Job: keep a pair of angular contact bearings seated in their support block, and carry the end stop of a slide. 450 a year.

Datum is the block's front face, with the ball screw's axis as centre. The bearings are 17 mm outside, and their front lies 1.5 mm inside the face, plus 0.12 mm for each one that is narrow. Only the outer rings may be touched; their land begins at 14 mm diameter. A 9 mm spacer turns inside. The block is 44 mm wide and its top is 10.5 mm above the axis.

An arm travels along the screw. Its face stands 15 mm in front of the block at mid-stroke and must move at least 8.1 mm before it meets a urethane ring, 18 mm outside, 14 mm bore, 1 mm thick, glued to your part. The bearings push outward with up to 290 N. Conditions are clean and dry.

The arm leaves 15 - 8.1 - 1 = 5.9 mm in front of the block. I use 5: a 4.5 mm plate and a 0.5 mm gap behind it, so the stop is met at 9 mm.

That gap is deliberate. A spigot 2 mm long and 16.96 mm across reaches the bearings before the plate reaches the block, even if both bearings are 0.12 mm narrow. The bore is 14 mm, so only the outer rings are pressed.

Four M2.5 screws hold it, about 73 N each at 290 N. Their heads are sunk 2.7 mm and leave 1.8 mm of plate under them; C45 bends a third as much there as aluminium. The counterbores stay just outside the 18 mm urethane ring. The outline is 28 x 21 mm, flush with the top of the block. Spigot, seating face and bore are milled in one set-up, to keep the pressing face square.

The part in OpenSCAD (millimetres):

```openscad
// Bearing cap. The face toward the support lies on z = 0, with the spigot below it.

$fn = 96;
eps = 0.01;

CLEAR = 2.9;  // M2.5
COUNTERBORE = 5;
DOWEL_LEAD = 0.3;
BLOCK_CORNER = 1;
BEARING_OD = 17;
BEARING_SHOULDER_D = 14;
CAP_SIZE = [28, 21];
CAP_THICK = 4.5;
CAP_SPIGOT = [BEARING_OD - 0.04, 2];  // diameter, length
CAP_SCREWS = [for (y = [-9.5, 9.5], z = [-6.5, 6.5]) [y, z]];  // M2.5
CAP_SINK = 2.7;

module clipped_square(length, width, corner) {
    hull() {
        square([length - 2 * corner, width], center = true);
        square([length, width - 2 * corner], center = true);
    }
}

// An upright block with clipped corners.
module block(size, corner, height) {
    linear_extrude(height)
        clipped_square(size[0], size[1], corner);
}

// Hangs below z = 0, with a chamfer at its lower end.
module spigot(diameter, length, lead) {
    r = diameter / 2;
    rotate_extrude()
        polygon([
            [0, -length],
            [r - lead, -length],
            [r, lead - length],
            [r, eps],
            [0, eps]
        ]);
}

// Goes down from z = 0.
module through_hole(diameter, depth) {
    translate([0, 0, -depth - eps])
        cylinder(d = diameter, h = depth + 2 * eps);
}

module counterbored_hole(sink, depth) {
    through_hole(CLEAR, depth);
    translate([0, 0, -sink])
        cylinder(d = COUNTERBORE, h = sink + eps);
}

module cap() {
    difference() {
        union() {
            block(CAP_SIZE, BLOCK_CORNER, CAP_THICK);
            spigot(CAP_SPIGOT[0], CAP_SPIGOT[1], DOWEL_LEAD);
        }
        translate([0, 0, CAP_THICK]) {
            through_hole(BEARING_SHOULDER_D, CAP_THICK + CAP_SPIGOT[1]);
            for (p = CAP_SCREWS)
                translate(p)
                    counterbored_hole(CAP_SINK, CAP_THICK);
        }
    }
}

cap();
```
